A walking robot's body needs a cover that doubles as a platform for instruments of up to 0.5 kg, set down anywhere on a flat area at least 200 mm across. It sits on a twelve-sided rim whose flats are 114.6 mm from the body's axis. The rim stands upright for 7.5 mm below its top face, and below that the wall leans inward. Two M3 threads enter the rim radially on opposite flats, 4 mm below the top face. The cover comes off whenever someone works on the sensors inside. It's used in dry rooms, and 5 are made a year.

Screws through the top would take up space where instruments stand, so the lid is a shallow cap held through its skirt. Two 3.4 mm holes on opposite flats meet the threads in the rim.

I print it in ABS with the top face on the bed. That makes the platform flat and smooth, and the skirt grows upward without support.

The top is 2.5 mm thick. Taken as a disc of 115 mm radius resting on its edge, it sags about 1.1 mm under 5 N in the middle, at a modulus of 2,000 MPa. That's acceptable for a platform, so it has no ribs.

The skirt is also 2.5 mm thick and covers the full 7.5 mm of upright rim, with 0.3 mm of play on each flat. Overall the lid is 235 mm across flats and 10 mm high, and a 0.8 mm chamfer round the top leaves 233 mm of flat surface.

The part in CadQuery (millimetres):

```python
"""Lid, the way up it sits on the robot. Heights count from the plane through the hip servos' middles; the rim's top face lies at z = 158.5."""

from math import cos, pi, radians, sin, tan
import cadquery as cq

FACETS = 12
PRINT_PLAY = 0.3
CLEAR = {2.5: 2.7, 3: 3.4, 5: 5.5}  # clearance holes
SHOULDER_Z = 102
UPPER_A, UPPER_LEAN = 102.4, 14
LID_Z, LID_H, LID_T, LID_EDGE = 151, 10, 2.5, 0.8
RIM_A = UPPER_A + (LID_Z - SHOULDER_Z) * tan(radians(UPPER_LEAN))
LID_A = RIM_A + PRINT_PLAY + LID_T
LID_SCREW_Z = 154.5


def twelve(a, z, height):
    r = a / cos(pi / FACETS)
    angles = [(2 * i + 1) * pi / FACETS for i in range(FACETS)]
    return (
        cq.Workplane("XY", origin=(0, 0, z))
        .polyline([(r * cos(t), r * sin(t)) for t in angles])
        .close()
        .extrude(height)
    )


screw_holes = (
    cq.Workplane("XZ", origin=(0, 0, LID_SCREW_Z))
    .circle(CLEAR[3] / 2)
    .extrude(LID_A + 1, both=True)
)

lid = (
    twelve(LID_A, LID_Z, LID_H)
    .faces(">Z")
    .edges()
    .chamfer(LID_EDGE)
    .cut(twelve(LID_A - LID_T, LID_Z, LID_H - LID_T))
    .cut(screw_holes)
)

result = lid
```
